The elbow head of a handling arm is a small welded box. A bearing housing stands upright through its floor and its deck, and the forearm hangs from that housing. This part closes the front of the box.

From the floor's top face and the elbow's axis:

- two side plates, inner faces 128 apart, with front edges 60 ahead of the axis and 102 high;
- a 6 mm deck, underside at 75, which butts against the part's back;
- the housing, 96 across, which is fitted after welding and must stay clear.

When the forearm points sideways, its 1.0 kN m tries to push the deck sideways over the floor. 60 a year, indoors.

The sideways moment is the real load. Floor and deck lie about 84 mm apart between their centres, so 1.0 kN m becomes 12 kN of shear between them. The side plates are weak in that direction. A plate across the front takes the shear in its own plane: 12,000 / (128 x 6) = 16 MPa.

So a 6 mm sheet of S235 is enough. It is laser-cut, 128 wide to fit between the sides, and welded to them, to the floor and to the deck.

Room for the housing also favours thin plate. The housing comes to 48 ahead of the axis and the plate's back lies at 54, which leaves 6 mm.

It stands 102 high, level with the side plates' front edges, so each corner has one continuous seam.

The model, in CadQuery:

```python
"""Head front, drawn flat: y is up, with y = 0 at 17 above the floor's top face; z = 0 is the plate's back, 54 ahead of the elbow's axis."""

import cadquery as cq

HEAD_HALF = 64
HEAD_Z = (-29, 211)
HEAD_BROW = 85
HEAD_FLOOR = (36, 12)
HEAD_FRONT_T = 6

y0 = HEAD_Z[0] + HEAD_FLOOR[1]

result = (
    cq.Workplane("XY", origin=(0, y0, 0))
    .box(2 * HEAD_HALF, HEAD_BROW - y0, HEAD_FRONT_T, centered=(True, False, False))
)
```
